A thumb on the roof of a small aircraft has to work a switch on the board below. Heights are from the board's top. The switch's body is 6 mm square and ends at 3.5 mm. The switch's plunger is 3.5 mm across, ends at 5.0 mm, and moves 0.25 mm at 3.5 N. Straight above it the roof has a round 9.0 mm hole through a collar 11.2 mm across, whose lower rim lies at 10.8 mm and whose outer face lies at about 13.7 mm. The part is set on the plunger before the roof comes down over it; it must not fall out, rattle off the plunger or jam. A careless thumb presses with 20 N. Make 100,000 a year.

The job is to bridge almost 9 mm between plunger and thumb, and to stay put without a fastener. It is one small ABS injection moulding.

The cap is 8.6 mm across, so it has 0.2 mm all round in the hole, and it ends at 13.8 mm, level with the roof. Below the collar a 10.8 mm flange is wider than the hole and keeps the button in. It sits 0.5 mm under the rim, so the roof never presses the switch by itself.

A solid stem would sink at the cap's face. Instead the cap is hollow, and a cross of thin ribs runs down to the switch. Ribs of 1.3 mm would be thicker than the 1.1 mm face and would still mark it with a sunken cross. These are 0.65 mm at the face, 0.6 of its thickness, and their draft leaves 0.5 mm at the foot. The foot has a 3.6 mm socket, 1 mm deep, that sits over the plunger. That centres the button while the roof is being laid on, and a small lead-in helps to find the plunger. A 20 N thumb presses the cross on the plunger with about 6 MPa, which is little for ABS.

The model, in FreeCAD:

```python
"""Power button, about the plunger's axis. The board's top lies at z = 38.8."""

import math
import FreeCAD as App
import Part
from FreeCAD import Vector

WALL = 1.1  # moulded shells
CROSS_T = 0.65  # ribs under the cap's face, 0.6 of its thickness so that it doesn't sink
PLAY = 0.1  # between mouldings that meet
BUTTON_D = 8.6
BUTTON_Z = 52.6
COLLAR_D = 11.2
COLLAR_Z = 49.6
BUTTON_PLAY, BUTTON_SEAT = 0.5, 1  # the button rides clear of its collar, in a seat on the switch's plunger
FLANGE_Z = COLLAR_Z - BUTTON_PLAY
BOARD_T = 0.8
MAIN_Z = 38
MAIN_TOP = MAIN_Z + BOARD_T
SWITCH_H = 5
PLUNGER_D = 3.5


def tan(degrees):
    return math.tan(math.radians(degrees))


def outline(w, h, z, grow=0):
    """A centred rectangle at height z, grown all round."""
    x, y = w / 2 + grow, h / 2 + grow
    return Part.makePolygon([Vector(-x, -y, z), Vector(x, -y, z), Vector(x, y, z), Vector(-x, y, z), Vector(-x, -y, z)])


def block(w, h, start, end, draft):
    """An outline drawn out from start to end, narrowing by the draft."""
    far = outline(w, h, end, -abs(end - start) * tan(draft))
    return Part.makeLoft([outline(w, h, start), far], True, True)


def pin(d, start, end, draft=0.6):
    """A round boss or hole, of diameter d at the start and narrower at the end."""
    length = end - start
    if draft:
        return Part.makeCone(d / 2, d / 2 - length * tan(draft), length, Vector(0, 0, start))
    return Part.makeCylinder(d / 2, length, Vector(0, 0, start))


def mouth(d, z, lead=0.3):
    """A lead-in where a hole of diameter d opens at z."""
    return pin(d + 2 * lead, z, z + lead + 0.1, 45)


button = pin(BUTTON_D, FLANGE_Z, BUTTON_Z)
button = button.makeFillet(0.4, [e for e in button.Edges if e.CenterOfMass.z > BUTTON_Z - 0.01])
button = button.fuse(pin(COLLAR_D - 0.4, FLANGE_Z - 1, FLANGE_Z, draft=0))  # flange, and a cross of ribs that stands over the plunger
button = button.cut(pin(BUTTON_D - 2, FLANGE_Z - 1, BUTTON_Z - WALL))
foot = MAIN_TOP + SWITCH_H - BUTTON_SEAT
rib = block(BUTTON_D - 1.5, CROSS_T, BUTTON_Z - WALL, foot, draft=0.5)
for turn in (0, 90):
    button = button.fuse(rib.rotated(Vector(0, 0, 0), Vector(0, 0, 1), turn))
button = button.cut(pin(PLUNGER_D + PLAY, foot, foot + BUTTON_SEAT, draft=0))
button = button.cut(mouth(PLUNGER_D + PLAY, foot))

result = button.removeSplitter()
Part.show(result)
```
